Behind a robot's shoulder, a spring pack helps to lift the arm. Design the cylinder that holds it, 2,000 a year. It swings through about 40° between two cheeks whose inner faces are 280 mm apart, on two needle bearings of Ø47 x 17 mm with 4 mm thrust washers outside them, which run against shoulders on the pivot pins, 276.4 mm apart. From that pivot axis, a lid with a Ø228 pilot, 5 mm long, closes the front at 240 mm. The springs and the plate behind them are Ø214; the plate comes back to 294 mm behind the axis and the rod's tail, with a nut 42 mm across, to 328 mm. The springs press the lid outward with up to 19 kN. For service, someone must be able to hold the plate from behind against 8 kN. It works uncovered, in dust.

The 19 kN runs from the lid through the front half of the cylinder to the pivots, so the lid joint and the pivot bosses matter most. Eight M10 bolts on Ø262 take 2.4 kN each, in a flange cut to flats that pass between the cheeks.

The body is one ductile iron sand casting over a single core. Its Ø222 room leaves 4 mm round the springs. The wall is 14 mm, far more than the pull needs (19,000 / 10,400 = 2 MPa), but it casts soundly and supports the bosses.

The bosses end 136 mm from the middle. Each bearing seat is 19 mm deep, so the thrust washer lies half sunk, and a closed floor keeps grease out of the spring room.

The rear wall has an Ø80 hole that clears the rod's tail. Beside it are two M12 threads for jack screws, 4 kN each, under a screwed cover. An M12 eyebolt thread on top lifts the unit in.

The part in build123d (millimetres):

```python
"""Balancer housing. The origin is on the pivot axis, midway between the bosses; X runs along that axis, Z forward to the lid, and Y up."""

import math
from collections import namedtuple
from functools import cache
from build123d import *

STOCK = 4  # left on castings for machining
BLEND = 6
LEAD = 0.8  # lead-in chamfer
SEAT_EASE = 0.02  # within H7, on the seats of sliding bearing rings
Screw = namedtuple("Screw", "pitch core clear head key sink")
METRIC = {3: Screw(0.5, 2.5, 3.4, 5.5, 2.5, 6.5), 4: Screw(0.7, 3.3, 4.5, 7, 3, 8), 5: Screw(0.8, 4.2, 5.5, 8.5, 4, 10), 6: Screw(1, 5, 6.6, 10, 5, 11), 8: Screw(1.25, 6.8, 9, 13, 6, 15),
          10: Screw(1.5, 8.5, 11, 16, 8, 18), 12: Screw(1.75, 10.2, 13.5, 18, 10, 20), 16: Screw(2, 14, 17.5, 24, 14, 26), 20: Screw(2.5, 17.5, 22, 30, 17, 33), 24: Screw(3, 21, 25, 36, 19, 40)}
Bolts = namedtuple("Bolts", "m length grip spots")  # the heads bear at grip above the joint face
Cut = namedtuple("Cut", "kind name on d depth spots above cored")  # a machined feature, from above its plane to depth below it
CENTRE = ((0, 0),)
WAYS = {"+X": (1, 0, 0), "-X": (-1, 0, 0), "+Y": (0, 1, 0), "-Y": (0, -1, 0), "+Z": (0, 0, 1), "-Z": (0, 0, -1)}


def facing(way, x=0, y=0, z=0):
    """The plane through a point that looks along an axis; its x runs along X, or along Y if it looks along X."""
    return Plane((x, y, z), x_dir=WAYS["+Y" if "X" in way else "+X"], z_dir=WAYS[way])


def polar(radius, angle):
    return radius * math.cos(math.radians(angle)), radius * math.sin(math.radians(angle))


def circle_of(d, count, first=0):
    return [polar(d / 2, first + 360 * k / count) for k in range(count)]


def corners_of(w, h, corner=0, x=0, y=0):
    return [(x + i * w / 2, y + j * h / 2, corner)[:3 if corner else 2] for i, j in ((-1, -1), (1, -1), (1, 1), (-1, 1))]


def faced(name, on, d, cored=0, above=STOCK + 2):
    """An open face: round, or (length, width)."""
    return [Cut("face", name, on, d, 0, CENTRE, above, cored)]


def seat(name, on, d, depth, cored=0):
    """A fitted bore with a lead-in."""
    return [Cut("seat", name, on, d, depth, CENTRE, 0, cored)]


def recess(name, on, d, depth, cored=0, above=0, spots=CENTRE):
    return [Cut("recess", name, on, d, depth, spots, above, cored)]


def threaded(name, on, spots, m, depth):
    return [Cut("tap", name, on, m, depth, spots, 0, 0)]


def tapped(name, on, bolts):
    """The threads under a joint face."""
    return threaded(name, on, bolts.spots, bolts.m, math.ceil(bolts.length - bolts.grip + 2 * METRIC[bolts.m].pitch))


def housing(size):
    return (BEARINGS[size][1] + (-TIGHT if size in INNER_SLIDES else SEAT_EASE)) / 2


BEARINGS = {"6915": (75, 105, 16), "6914": (70, 100, 16), "6910": (50, 72, 12), "6906": (30, 47, 9), "6806": (30, 42, 7), "6805": (25, 37, 7), "6004": (20, 42, 12), "6812": (60, 78, 10), "6201": (12, 32, 10), "6830": (150, 190, 20), "NA4906": (30, 47, 17)}
TIGHT = 0.011  # k5 or N7: one ring of each bearing is pressed on the bench, and the other slides into its place
INNER_SLIDES = ("6812", "6201", "NA4906")
GROOVE_W = 4
CAN_R, CAN_BORE, CAN_FRONT, CAN_BACK, CAN_BOSS = 125, 228, 240, -345, 136
CAN_FLANGE = [(side * x, side * y, *edge) for side in (1, -1) for x, y, *edge in ((0, -129), (78, -127, -25), (127, -78, -25), (127, 78, -25), (78, 127, -25))]
CAN_FLANGE_T = 30
LID_BOLTS = Bolts(10, 35, 14, [polar(131, 45 + 90 * k + a) for k in range(4) for a in (-9, 9)])
END_COVER_T = 3
END_HOLE = 80
END_BOLTS = Bolts(6, 12, END_COVER_T, circle_of(116, 4, 45))
LID_PILOT = 5
JACK_SPOTS = circle_of(116, 2)
JACK_THREAD = 12
THRUST_SUNK = 2
PIVOT_BEARING = BEARINGS["NA4906"]
TRUNNION_DEPTH = THRUST_SUNK + PIVOT_BEARING[2]
CAN_PIVOTS = [facing("+X", CAN_BOSS), facing("-X", -CAN_BOSS)]
CAN_MOUTH, CAN_END = facing("+Z", z=CAN_FRONT), facing("-Z", z=CAN_BACK)
CAN_CUTS = [
    *faced("mouth", CAN_MOUTH, 310, 210, above=8),
    *seat("lid seat", CAN_MOUTH, CAN_BORE, LID_PILOT + 1, 210),
    *tapped("lid bolts", CAN_MOUTH, LID_BOLTS),
    *faced("end", CAN_END, 156, END_HOLE),
    *tapped("cover screws", CAN_END, END_BOLTS),
    *threaded("jack bolts", CAN_END, JACK_SPOTS, JACK_THREAD, 24),
    *[cut for on in CAN_PIVOTS for cut in faced("pivot boss", on, 90) + seat("bearing seat", on, 2 * housing("NA4906"), TRUNNION_DEPTH) + recess("relief", on.offset(-TRUNNION_DEPTH), 40, 1)],
]
CAN_EYE_ON = facing("+Y", 0, CAN_R + 16, -20)  # for an eyebolt, over the centre of gravity
CAN_HOLES = threaded("eyebolt", CAN_EYE_ON, CENTRE, 12, 21)


def chamfered(corners):
    """An outline with its chamfers worked out as corners."""
    out = []
    for before, corner, after in zip([corners[-1], *corners], corners, [*corners[1:], corners[0]]):
        if len(corner) > 2 and corner[2] > 0:
            here = Vector(*corner[:2])
            out += [tuple(here + (Vector(*other[:2]) - here).normalized() * corner[2])[:2] for other in (before, after)]
        else:
            out.append(corner)
    return out


def outline(corners, on=Plane.XY):
    corners = chamfered(corners)
    if sum(a[0] * b[1] - a[1] * b[0] for a, b in zip(corners, corners[1:] + corners[:1])) < 0:
        corners = corners[::-1]
    with BuildSketch(on) as sketch:
        Polygon(*[corner[:2] for corner in corners], align=None)
        for x, y, radius in (corner for corner in corners if len(corner) > 2):
            fillet(sketch.vertices().sort_by_distance((x, y, 0))[0], -radius)
    return sketch.sketch


def discs(d, on=Plane.XY, spots=CENTRE):
    with BuildSketch(on) as sketch:
        with Locations(*spots):
            Circle(d / 2)
    return sketch.sketch


def turned(corners, on=Plane.XY, mode=Mode.ADD):
    """Revolves an outline of (radius, height) corners about the plane's normal."""
    return revolve(outline(corners, Plane(on.origin, x_dir=on.x_dir, z_dir=-on.y_dir)), Axis(on.origin, on.z_dir), mode=mode)


def ring(bore, d, low, high, edge=0):
    return [(r, z, edge) if edge and r else (r, z) for r, z in ((bore / 2, low), (d / 2, low), (d / 2, high), (bore / 2, high))]


def cutters(cut):
    """The room that a machined feature takes."""
    top = cut.on.offset(cut.above)
    if isinstance(cut.d, tuple):
        yield extrude(outline(corners_of(*cut.d), top), -cut.above, mode=Mode.PRIVATE)
    elif cut.kind == "groove":
        yield turned(ring(cut.d - GROOVE_W, cut.d + GROOVE_W, -cut.depth, 0), cut.on, Mode.PRIVATE)
    elif cut.kind in ("seat", "mouth"):
        yield turned([(0, -cut.depth), (cut.d / 2, -cut.depth), (cut.d / 2, -LEAD), (cut.d / 2 + LEAD, 0), (0, 0)], cut.on, Mode.PRIVATE)
    elif cut.kind == "spigot":
        yield turned([(cut.cored / 2, 0), (cut.d / 2, 0), (cut.d / 2, cut.above), (cut.cored / 2 - LEAD, cut.above), (cut.cored / 2, cut.above - LEAD)], cut.on, Mode.PRIVATE)
    elif cut.kind == "back":
        yield turned(ring(cut.cored, cut.d, -cut.depth, 0), cut.on, Mode.PRIVATE)
    else:
        yield extrude(discs(cut.d, top, cut.spots), -cut.above - cut.depth, mode=Mode.PRIVATE)
        if cut.kind == "tap":
            yield extrude(discs(METRIC[cut.d].core, top, cut.spots), -cut.depth - 3 * METRIC[cut.d].pitch, mode=Mode.PRIVATE)


def machine(cuts):
    """Takes the faces, seats and holes of a list off the piece."""
    add([room for cut in cuts for room in cutters(cut)], mode=Mode.SUBTRACT)


@cache
def balancer_skin():
    with BuildPart() as skin:
        turned([(0, CAN_BACK - 5), (74, CAN_BACK - 3), (76, CAN_BACK + 4), (CAN_R, CAN_BACK + 8, -40), (CAN_R, CAN_FRONT - 10), (0, CAN_FRONT - 10)])
        flange = extrude(outline(CAN_FLANGE, CAN_MOUTH.offset(8)), -CAN_FLANGE_T - 16, mode=Mode.PRIVATE)
        wedge = [(-130, CAN_FRONT - CAN_FLANGE_T), (0, CAN_FRONT - CAN_FLANGE_T - 3), (130, CAN_FRONT - CAN_FLANGE_T), (130, CAN_FRONT + 3), (0, CAN_FRONT + 6), (-130, CAN_FRONT + 3)]
        add(flange & extrude(outline(wedge, Plane.XZ), 140, both=True, mode=Mode.PRIVATE))
        for on in CAN_PIVOTS:
            turned([(0, -30), (48, -30), (40, 3), (0, 3)], on)
            fillet(skin.edges(Select.NEW), BLEND)
        turned([(0, -24), (21, -24), (18, -0.3, -2), (5, 0), (0, 0)], CAN_EYE_ON)
        fillet(skin.edges(Select.NEW), BLEND)
    return skin.part


CAN_ROOM = [(0, CAN_BACK - 20), (END_HOLE / 2, CAN_BACK - 20), (END_HOLE / 2, CAN_BACK + 18), (111, CAN_BACK + 21, -26), (111, CAN_FRONT + 20), (0, CAN_FRONT + 20)]

with BuildPart() as casting:
    add(balancer_skin())
    turned(CAN_ROOM, mode=Mode.SUBTRACT)
    machine(CAN_CUTS + CAN_HOLES)

result = casting.part
```
